It passes the drive from a motor pinion to a larger wheel in a flat, oil-filled gearbox under a vehicle. Heights are from the joint between case and cover.

- Pinion: 17 teeth, module 1, 20°, at 51.5 mm centres, 16 mm wide, from 1.5 to 17.5 mm.
- Wheel: 91 teeth at 88.5 mm centres, 14 mm wide, from 2 to 16 mm.
- Shaft: 16.035 mm, with a 5 × 5 × 12 key standing 2 mm proud.
- Bearing inner rings clamp the hub at 3 and 15 mm.
- Round the shaft, bearing bosses 48 mm across reach up to 5 mm from below and down to 12.5 mm from above.
- Gear room: 95 mm across, from 0 to 17.5 mm.
- Tooth force: 590 N running, 1,770 N at starts, in both meshes and both directions.
- About 590 rpm; 300 a year.

Both centre distances lead to 86 teeth: (86 + 17)/2 = 51.5 and (91 + 86)/2 = 88.5.

An idler's teeth bend both ways in every turn, so I choose 16MnCr5, hobbed and case-hardened. The rim is 14 mm wide, and 13 mm at the tooth tips, between the chamfers. At starts the tooth root sees roughly 1,770 / (13 × 1 × 0.44) = 310 MPa.

The bosses leave only 7.5 mm of height near the shaft. Both faces are therefore dished out to 54 mm across, down to a 5 mm web, which clears the bosses by 1.5 mm below and 1 mm above. The rim stands 1 mm beyond the hub at each end and keeps 1.5 mm to the room's roof.

The hub is 26 mm across and 12 mm long, and seats directly on the bearings' inner rings. Its bore is ground to 16 mm for a press fit, with a broached keyway.

The part in CadQuery (millimetres):

```python
"""Idler gear. Its origin is on the axis at the hub's lower face, 3 mm above the joint between case and cover."""

import math
import cadquery as cq

LEAD = 0.5  # lead-in chamfer
SPUR_M = 1
IDLER_TEETH = 86
SPUR_BACKLASH = 0.07
HUB_L = 12
HUB_D = 26
HUB_EDGE = 1.5
HUB_BORE = 16
SPUR_W, SPUR_WEB, SPUR_DISH = 14, 5, 54  # both faces are dished, so that the bearings' shoulders reach in
SPUR_KEY = (5, 12, 3, 2.3)  # DIN 6885 A: width, length, depth in the shaft and in the hub


def polar(r, angle):
    return r * math.cos(math.radians(angle)), r * math.sin(math.radians(angle))


def involute(angle):
    return math.tan(angle) - angle


def tooth_flank(m, teeth, backlash, tip=1, root=1.25):
    """(radius, half the tooth's angle) from root to tip of a 20 degree involute."""
    r = m * teeth / 2
    base, low, high = r * math.cos(math.radians(20)), r - root * m, r + tip * m

    def half(at):
        return math.degrees((math.pi * m / 2 - backlash) / 2 / r + involute(math.radians(20)) - involute(math.acos(base / at)))

    return [(at, half(at)) for at in (low, 0.55 * low + 0.45 * high, high)]


def gear_outline(m, teeth, backlash, z=0, **depths):
    """Spur teeth, the first on +x."""
    (low, a_low), (mid, a_mid), (high, a_high) = tooth_flank(m, teeth, backlash, **depths)
    pitch = 360 / teeth
    wire = cq.Workplane("XY", origin=(0, 0, z)).moveTo(*polar(low, -a_low))
    for k in range(teeth):
        middle = pitch * k
        wire = (
            wire.threePointArc(polar(mid, middle - a_mid), polar(high, middle - a_high))
            .threePointArc(polar(high, middle), polar(high, middle + a_high))
            .threePointArc(polar(mid, middle + a_mid), polar(low, middle + a_low))
            .threePointArc(polar(low, middle + pitch / 2), polar(low, middle + pitch - a_low))
        )
    return wire.close()


RIM_FACES, WEB_FACES = (((HUB_L - width) / 2, (HUB_L + width) / 2) for width in (SPUR_W, SPUR_WEB))

bore, hub, dish, tip = HUB_BORE / 2, HUB_D / 2, SPUR_DISH / 2, SPUR_M * (IDLER_TEETH + 2) / 2
low, high = RIM_FACES
web_low, web_high = WEB_FACES

# The turned blank, with its dishes
blank = (
    cq.Workplane("XZ")
    .polyline([
        (bore, LEAD),
        (bore + LEAD, 0),
        (hub - HUB_EDGE, 0),
        (hub, HUB_EDGE),
        (hub, web_low),
        (dish, web_low),
        (dish, low),
        (tip - LEAD, low),
        (tip, low + LEAD),
        (tip, high - LEAD),
        (tip - LEAD, high),
        (dish, high),
        (dish, web_high),
        (hub, web_high),
        (hub, HUB_L - HUB_EDGE),
        (hub - HUB_EDGE, HUB_L),
        (bore + LEAD, HUB_L),
        (bore, HUB_L - LEAD),
    ])
    .close()
    .revolve(360, (0, 0, 0), (0, 1, 0))
)

# An open keyway towards +x
keyway = cq.Workplane("XY").box(bore + SPUR_KEY[3], SPUR_KEY[0], HUB_L, centered=(False, True, False))

result = (
    gear_outline(SPUR_M, IDLER_TEETH, SPUR_BACKLASH, z=low, tip=1.1)
    .extrude(SPUR_W)
    .intersect(blank)
    .cut(keyway)
)
```
